This is the moving half of a pair of thinning shears. It has to cut a quarter to two fifths of a lock 50 mm wide and spare the rest.

Work from the pivot axis (0, 0) and shear plane z = 0, blade toward −x, teeth toward +y, your blade above z = 0. Shut, the plain edge runs through (−7.8, −0.1), (−41, −1.4), (−75, −1.9); spared hair needs 1.5 mm beyond it. The other half lies below z = 0 to (19.9, 1.7).

The pivot screw's 3.96 mm shoulder ends at z = 0. After 0.5 mm of run-out, M3 x 0.35 continues to z = 3.2, with a locking pellet in a 1.5 mm hole at z = 1.9. It must be able to sink 0.1 mm deeper.

A grommet fills an oval eye, 21.8 x 18.6 x 5.2 mm, centre (54.9, 25.8), long axis 31°. A stop with M2.5 stud and 3.2 mm collar seats at (59.7, 14.7), pointing −65°.

Thumb load 100 N; wet use; 20,000 yearly.

Teeth 0.84 mm wide at a pitch of 2.35 mm cut 36% of the hair, and 27 slots make a comb 62 mm long. 

The half is forged in stainless 420, milled and hardened, because the teeth must stay sharp in the wet. Each tooth ends in a 60 degree face with a V notch that keeps strands from sliding away. The horns beside it are eased on the inner face, so that the plain edge rides on. The slots run at least 1.9 mm past that edge.

The blade is 2.6 mm thick at the pivot, which would leave the pellet's far edge, at z = 2.65, outside the thread. A low pad on the back takes the thread to 3.2 mm. The hole's mouth is opened to 4.2 mm, so that the shoulder can sink as the tension is set.

At 100 N the 5.2 mm thick shank sees about 400 MPa, but a hard jam can overload the comb.

CAD program (FreeCAD, mm):

```python
"""Thumb half."""

import FreeCAD as App
import Part
from FreeCAD import Vector
from math import hypot, radians, sqrt, tan

HALF = 2.6  # thickness of a blade at the pivot; shanks and rings have twice that
TIP_THICK, TAPER_FROM = 1.5, -5
DRAFT = 5  # of the forging's walls
ROUND = 1.1
BLANK_END = -73.6  # the forging's end, before the tip is cut
TIP_X, TIP_Y, TIP_R = -72.2, 1.7, 9  # both tips end on this one arc
BEVEL = 30  # the wide bevel on the back of the teeth
STEP_R = 4
HOLLOW_R, HOLLOW_DEEP, RIDE_LINE, RIDE_X = 50, 0.25, 0.5, 7  # hollow ground inner face, and the flats that it leaves at the edge and behind the pivot
RUN_OUT_R = 1  # the hollow ends in the wheel's rounded corner
SET = 0.12  # each inner face bows back by this between ride and tip; ground in, where the trade bends it by hand
EYE_SIDE_R, EYE_END_R, EYE_SHIFT = 12.3, 8.4, 3  # the metal's opening, under the insert
RING_WALL, NECK_R = 3, 14
THUMB_RING = App.Placement(Vector(54.9, 25.8, 0), App.Rotation(Vector(0, 0, 1), 31))
BUMPER_ANGLE = -96
THUMB_OUTLINE = [(46, 20.4, 0), (10, -5.4, 15), (-39, -8.1, 450), (BLANK_END, -6.5, 1.3), (BLANK_END, 0.6, 1.3),
                 (-10.2, 3.6, 1), (-10.2, 6, 1.3), (19.6, 6.2, 24), (45, 23.1, 0)]
COMB_EDGE = [(-9.4, 3), (-41, 1.5), (-75, -0.5)]  # the tooth tips on the shear plane: an arc, from the heel to past the tip
TOOTH_ANGLE, TOOTH_BACK = 60, 0.6  # the teeth end in a steep face, which is the anvil for the hair
THUMB_STEP = (18.8, 30)
SLOTS, SLOT_PITCH, SLOT_W, SLOT_LEAN = 27, 2.35, 1.5, 7  # milled soft, where the trade wire-erodes them
SLOT_ENDS = [(-8.8, -2.1), (-40, -3.3), (-70, -3)]  # arc through the centres of the round slot bottoms
NOTCH_W, NOTCH_DEEP = 0.5, 0.2  # a V up the face of each tooth, between two flat horns
LEAD_IN, LEAD_ANGLE = 0.1, 20  # the horns are eased on the inner face, so that the plain edge rides on
SCREW_M = 3
TAKE_UP_D, TAKE_UP = 4.2, 0.4  # room in the thumb half for shoulder and thread run-out, so that the screw sets the tension
PAD_TOP, PAD_D, PAD_FOOT_D = 3.2, 6, 8.5  # a pad on the back of the thumb half lengthens the thread
STUD_M = 2.5
FLAT_DEEP = 0.2
RUN_OUT = 0.9
MOUTH_D = 2.8
SET_ARC = [(RIDE_X, 0), ((RIDE_X + BLANK_END) / 2, SET), (BLANK_END, 0)]
HOLLOW_HALF = sqrt(HOLLOW_R**2 - (HOLLOW_R - HOLLOW_DEEP) ** 2)
BUMPER_SEAT = (
    THUMB_RING
    * App.Placement(Vector(0, EYE_SHIFT, 0), App.Rotation(Vector(0, 0, 1), BUMPER_ANGLE))
    * App.Placement(Vector(EYE_SIDE_R + RING_WALL - FLAT_DEEP, 0, 0), App.Rotation(Vector(0, 1, 0), 90))
)
DRILL_POINT = 118
FAR = 20  # how far a cut runs past the metal
FINE = 1e-7  # tolerance for the bow, which leaves the ride at a very flat angle


def arc_through(points):
    return Part.Arc(*(Vector(*p) for p in points)).toShape()


def on_arc(points, x):
    """The point at x on the arc through three points."""
    circle = arc_through(points).Curve
    centre = circle.Center
    rise = sqrt(circle.Radius**2 - (x - centre.x) ** 2)
    return Vector(x, centre.y + (rise if points[0][1] > centre.y else -rise), 0)


def set_at(x):
    """How far an inner face lies back from the shear plane."""
    return on_arc(SET_ARC, x).y


def left(way):
    """Square to a direction in the plan; outward, as outlines run clockwise."""
    return Vector(-way.y, way.x, 0)


def placed(shape, placement):
    shape = shape.copy()
    shape.Placement = placement
    return shape


def upright(arc, corners, reach):
    """An arc and the corners that close it, in the XZ plane, extruded to both sides."""
    arc = [Vector(x, 0, z) for x, z in arc]
    corners = [Vector(x, 0, z) for x, z in corners]
    edges = [arc_through(arc)] + Part.makePolygon([arc[2]] + corners + [arc[0]]).Edges
    return Part.Face(Part.Wire(edges)).extrude(Vector(0, 2 * reach, 0)).translated(Vector(0, -reach, 0))


def oval(ring, grow=0):
    """A ring's eye, grown all round, as the (centre, radius) of its four arcs."""
    end = sqrt((EYE_SIDE_R - EYE_END_R) ** 2 - EYE_SHIFT**2)
    arcs = [((-end, 0, 0), EYE_END_R), ((0, -EYE_SHIFT, 0), EYE_SIDE_R), ((end, 0, 0), EYE_END_R), ((0, EYE_SHIFT, 0), EYE_SIDE_R)]
    return [(ring.multVec(Vector(*p)), r + grow) for p, r in arcs]


def outline(corners, ring):
    """Bar and ring, with their necks, as (centre, radius) of the arcs; the radius of an inside corner is negative."""
    points = [Vector(x, y, 0) for x, y, _ in corners]
    ways = [(b - a).normalize() for a, b in zip(points, points[1:])]
    arcs = []
    for point, corner, a, b in zip(points[1:], corners[1:], ways, ways[1:]):
        radius = corner[2] if a.cross(b).z < 0 else -corner[2]
        arcs.append((point - (left(a) + left(b)) * (radius / (1 + a.dot(b))), radius))

    hoop = oval(ring, RING_WALL)
    end, end_r = hoop[0]

    def neck(point, away, outward):
        out = NECK_R - (end - point).dot(outward)
        along = sqrt((end_r + NECK_R) ** 2 - out**2)
        return end + outward * out + away * along, -NECK_R

    upper = neck(points[-1], ways[-1] * -1, left(ways[-1]))
    lower = neck(points[0], ways[0], left(ways[0]))
    return arcs + [upper] + hoop + [hoop[0], lower]


def belt(arcs, grow=0, z=0):
    """The closed wire over the arcs and the lines that join them, grown all round."""
    normals = []
    for (a, a_r), (b, b_r) in zip(arcs, arcs[1:] + arcs[:1]):
        way = (b - a).normalize()
        lean = (a_r - b_r) / (b - a).Length
        square = sqrt(1 - lean**2) if abs(lean) < 1 - 1e-9 else 0  # 0 where the arcs touch
        normals.append((way * lean + left(way) * square).normalize())
    up = Vector(0, 0, z)
    runs = [
        [centre + up + n * (radius + grow) for n in (first, (first + last).normalize(), last)]
        for (centre, radius), first, last in zip(arcs, normals[-1:] + normals, normals)
    ]
    edges = []
    for run, following in zip(runs, runs[1:] + runs[:1]):
        edges.append(arc_through(run))
        if (following[0] - run[2]).Length > 1e-6:
            edges.append(Part.LineSegment(run[2], following[0]).toShape())
    return Part.Wire(edges)


def drafted(plan, eye):
    """A plan raised to both sides of the parting, with draft."""
    lean = HALF * tan(radians(DRAFT))
    body = Part.makeLoft([belt(plan), belt(plan, -lean, HALF)], True, True)
    opening = Part.makeLoft([belt(eye), belt(eye, lean, HALF)], True, True)
    body = body.cut(opening)
    return body.fuse(body.mirror(Vector(0, 0, 0), Vector(0, 0, 1)))


def forging(corners, ring):
    """A half at full thickness: outline, eye, draft, taper of the blade and rounded edges."""
    run, drop = TAPER_FROM - BLANK_END, HALF - TIP_THICK
    taper_r = (run**2 + drop**2) / (2 * drop)
    middle = (TAPER_FROM - run / 2, HALF - taper_r + sqrt(taper_r**2 - run**2 / 4))
    taper = upright(
        [(TAPER_FROM, HALF), middle, (BLANK_END, TIP_THICK)],
        [(BLANK_END, FAR), (TAPER_FROM, FAR)],
        FAR,
    )
    body = drafted(outline(corners, ring), oval(ring)).cut(taper)
    # The edges where the flats meet the drafted walls.
    edges = [
        e for e in body.Edges
        if abs(e.CenterOfMass.z) > TIP_THICK - 0.1 and abs(e.CenterOfMass.x - TAPER_FROM) > 1e-3
    ]
    return body.makeFillet(ROUND, edges)


def lap(foot, direction):
    """What is taken from under the inner face, up to the coved step of the shank."""
    end, back = foot + STEP_R, foot + STEP_R - 6 * FAR
    middle = (foot + STEP_R * sqrt(0.5), STEP_R * (sqrt(0.5) - 1))
    return upright(
        [(foot, 0), middle, (end, -STEP_R)],
        [(end, -FAR), (back, -FAR), (back, 0)],
        3 * FAR,
    ).rotated(Vector(0, 0, 0), Vector(0, 0, 1), direction)


def across(path):
    """The upright plane across the start of a path."""
    way = path.tangentAt(path.FirstParameter)
    side = Vector(0, 0, 1).cross(way).normalize()
    return App.Placement(path.valueAt(path.FirstParameter), App.Rotation(side, way.cross(side), way, "ZXY"))


def hollow_centre(edge, x):
    """The hollow's centre of curvature at x: it runs along the edge and follows the set."""
    heel = Vector(*edge[0])
    along = (Vector(*edge[-1]) - heel).normalize()
    inward = RIDE_LINE + HOLLOW_HALF
    return heel + along * ((x - heel.x) / along.x) + left(along) * inward + Vector(0, 0, set_at(x) + HOLLOW_DEEP - HOLLOW_R)


def hollow(edge):
    """What is taken from an inner face, so that only the ride and the line along the edge rub."""
    path = arc_through([hollow_centre(edge, x) for x in (RIDE_X + RUN_OUT_R, TAPER_FROM, BLANK_END - FAR)])
    wheel = placed(Part.Wire(Part.makeCircle(HOLLOW_R)), across(path))
    body = Part.Wire(path).makePipeShell([wheel], True, False, 1)
    end = max(body.Faces, key=lambda f: f.CenterOfMass.x)
    return body.makeFillet(RUN_OUT_R, end.Edges)


def bevel_foot(edge, back):
    """Where the wide bevel would meet the shear plane."""
    return [(x, y + back) for x, y in edge]


def lead_foot():
    """The same for the lead-in of the teeth, which follows the set."""
    return [(x, y - LEAD_IN - set_at(x) * (1 / tan(radians(TOOTH_ANGLE)) + 1 / tan(radians(LEAD_ANGLE)))) for x, y in COMB_EDGE]


def bevel(edge, angle):
    """What is ground from the outer face, or at a negative angle from the inner one."""
    path = arc_through(edge)
    reach = 3 * HALF
    rise, air = reach * tan(radians(angle)), FAR if angle > 0 else -FAR
    plane = across(path)
    corners = [(-reach, -rise), (reach, rise), (reach, air), (-reach, air), (-reach, -rise)]
    profile = Part.makePolygon([plane.multVec(Vector(x, y, 0)) for x, y in corners])
    return Part.Wire(path).makePipeShell([profile], True, False, 1)


def blade_half(corners, ring, step, edge, angle, back, tip_y):
    """A forging with its inner face, tip, set, hollow, bevel and edge."""
    # The bow's arc runs on past both of its ends, where it is clear of the metal.
    heel, toe = RIDE_X + HALF, BLANK_END - HALF
    bow = upright(
        [(x, set_at(x)) for x in (heel, (heel + toe) / 2, toe)],
        [(toe, -HALF), (heel, -HALF)],
        FAR,
    )
    tip = Part.makeBox(FAR, FAR, 2 * HALF, Vector(TIP_X + TIP_R / 2 - FAR, tip_y - FAR / 2, -HALF)).cut(
        Part.makeCylinder(TIP_R, 2 * HALF, Vector(TIP_X + TIP_R, tip_y, -HALF))
    )
    return (
        forging(corners, ring)
        .cut(lap(*step))
        .cut(tip)
        .cut(bow, FINE)
        .cut(hollow(edge))
        .cut(bevel(bevel_foot(edge, back), BEVEL))
        .cut(bevel(edge, angle))
    )


def slot_ends():
    """From heel to tip."""
    return [on_arc(SLOT_ENDS, SLOT_ENDS[0][0] - i * SLOT_PITCH) for i in range(SLOTS)]


def tooth_tips():
    """The middle of each, from heel to tip, with y along its tooth."""
    leans = [(on_arc(COMB_EDGE, end.x).y - end.y) * tan(radians(SLOT_LEAN)) for end in slot_ends()]
    return [
        App.Placement(on_arc(COMB_EDGE, end.x - SLOT_PITCH / 2 - lean), App.Rotation(Vector(0, 0, 1), SLOT_LEAN))
        for end, lean in zip(slot_ends(), leans)
    ]


def slot():
    """A slot along y, with its round bottom centred on the origin."""
    r = SLOT_W / 2
    a, b = Vector(-r, 0, -HALF), Vector(r, 0, -HALF)
    bottom = arc_through([a, Vector(0, -r, -HALF), b])
    sides = Part.makePolygon([b, Vector(r, FAR, -HALF), Vector(-r, FAR, -HALF), a])
    return Part.Face(Part.Wire([bottom] + sides.Edges)).extrude(Vector(0, 0, 2 * HALF))


def notch():
    """A V groove whose flanks have the angle of the tooth's face."""
    run = hypot(NOTCH_W / 2, NOTCH_DEEP) / (NOTCH_W / 2) / tan(radians(TOOTH_ANGLE))
    way = Vector(0, -run, 1) * HALF
    corners = [(0, -NOTCH_DEEP, 0), (NOTCH_W, NOTCH_DEEP, 0), (-NOTCH_W, NOTCH_DEEP, 0), (0, -NOTCH_DEEP, 0)]
    profile = Part.makePolygon([Vector(*p) - way for p in corners])
    return Part.Face(profile).extrude(way * 2)


def drilled(diameter, depth):
    """A blind hole down from z = 0, with the drill's point."""
    point = -depth - diameter / 2 / tan(radians(DRILL_POINT / 2))
    corners = [(0, 0), (0, point), (diameter / 2, -depth), (diameter / 2, 0), (0, 0)]
    profile = Part.makePolygon([Vector(x, 0, z) for x, z in corners])
    return Part.Face(profile).revolve(Vector(0, 0, 0), Vector(0, 0, 1), 360)


def stud_hole():
    """Flat, mouth and thread, through a ring's wall."""
    return (
        Part.makeBox(FAR / 2, FAR / 2, RING_WALL, Vector(-FAR / 4, -FAR / 4, 0))
        .fuse(drilled(MOUTH_D, RUN_OUT))
        .fuse(Part.makeCylinder(STUD_M / 2, 3 * RING_WALL, Vector(0, 0, -1.5 * RING_WALL)))
    )


def pad():
    return Part.makeCone(PAD_FOOT_D / 2, PAD_D / 2, PAD_TOP - HALF, Vector(0, 0, HALF))


slots = Part.makeCompound(
    [placed(slot(), App.Placement(end, App.Rotation(Vector(0, 0, 1), SLOT_LEAN))) for end in slot_ends()]
)
notches = Part.makeCompound([placed(notch(), tip) for tip in tooth_tips()])

half = (
    blade_half(THUMB_OUTLINE, THUMB_RING, THUMB_STEP, COMB_EDGE, TOOTH_ANGLE, TOOTH_BACK, -TIP_Y)
    .cut(bevel(lead_foot(), -LEAD_ANGLE))
    .cut(slots)
    .cut(notches)
    .fuse(pad())
    .cut(Part.makeCylinder(SCREW_M / 2, 2 * FAR, Vector(0, 0, -FAR)))
    .cut(drilled(TAKE_UP_D, TAKE_UP).rotated(Vector(0, 0, 0), Vector(1, 0, 0), 180))
    .cut(placed(stud_hole(), BUMPER_SEAT))
)

result = half.removeSplitter()
Part.show(result)
```
